We need the bottom panel of a small music box, 50,000 a year. It ties four walls together, carries the movement and passes its sound to the air.

Datum: centre of the panel, x to the right, y to the back.

- The walls' inner faces lie at x = ±28.9 and y = ±22. All walls are 3.6 mm thick.
- Front and back walls each have four slots along the bottom, the side walls three. Slots are 9.5 wide, 3.6 high, at a pitch of 13.5 and centred.
- The movement's metal frame sits on top. It has M2.5 threads, 5 mm deep, at (-17, -11.5), (-17, 16.5) and (19.5, 2.5).

A push on the handle pulls up to 32 N on one of these screws. The box stands on polished tables in dry rooms, so nothing may stick out below.

The panel has to be stiff at the screws, light enough to sound, and flush underneath. Plywood 3.6 mm thick does this and fills the walls' slots exactly. It is laser cut in one outline: a 57.8 x 44 plate with four tabs at front and back and three at each side, all 9.5 wide and 3.6 long. The tabs locate the walls while the glue sets.

The screw holes are 2.9 mm, which leaves 0.2 mm each way for the frame. They are countersunk from below to 6 mm at 90° in a second step, since a laser cuts only straight through. A 5.6 mm countersunk head then sits 0.2 mm below the surface and stays off the table. Under it, 32 N spreads over about 18 mm², or 1.8 MPa, which plywood bears easily.

The part in OpenSCAD (millimetres):

```openscad
// Floor.

$fn = 96;

WIDTH = 65;
DEPTH = 52;
PLY = 3.6;
FINGER = 4;
TAB = 9.5;
TAB_PITCH = 13.5;
FRONT_TABS = 4;
INNER_W = WIDTH - 2 * PLY;
INNER_D = DEPTH - 2 * FINGER;
SIDE_TABS = 3;
FRAME_AT = [7.5, 2.5, PLY];
MOUNTS = [[-24.5, -14], [-24.5, 14], [12, 0]];
MOUNT_HOLE = 2.9;
MOUNT_SINK = 6;

eps = 0.01;

module outline() {
    square([INNER_W, INNER_D], center = true);

    for (i = [0 : FRONT_TABS - 1])
        translate([(i - (FRONT_TABS - 1) / 2) * TAB_PITCH, 0])
            square([TAB, INNER_D + 2 * PLY], center = true);

    for (i = [0 : SIDE_TABS - 1])
        translate([0, (i - (SIDE_TABS - 1) / 2) * TAB_PITCH])
            square([WIDTH, TAB], center = true);
}

// Countersunk from below
module mount_hole() {  // for ISO 10642 M2.5
    translate([0, 0, -eps]) {
        cylinder(h = PLY + 2 * eps, d = MOUNT_HOLE);
        // 90 degree sink
        cylinder(h = MOUNT_SINK / 2 + eps, r1 = MOUNT_SINK / 2 + eps, r2 = 0);
    }
}

module floor_plate() {
    difference() {
        linear_extrude(PLY) outline();

        translate([FRAME_AT[0], FRAME_AT[1], 0])
            for (p = MOUNTS)
                translate(p) mount_hole();
    }
}

floor_plate();
```
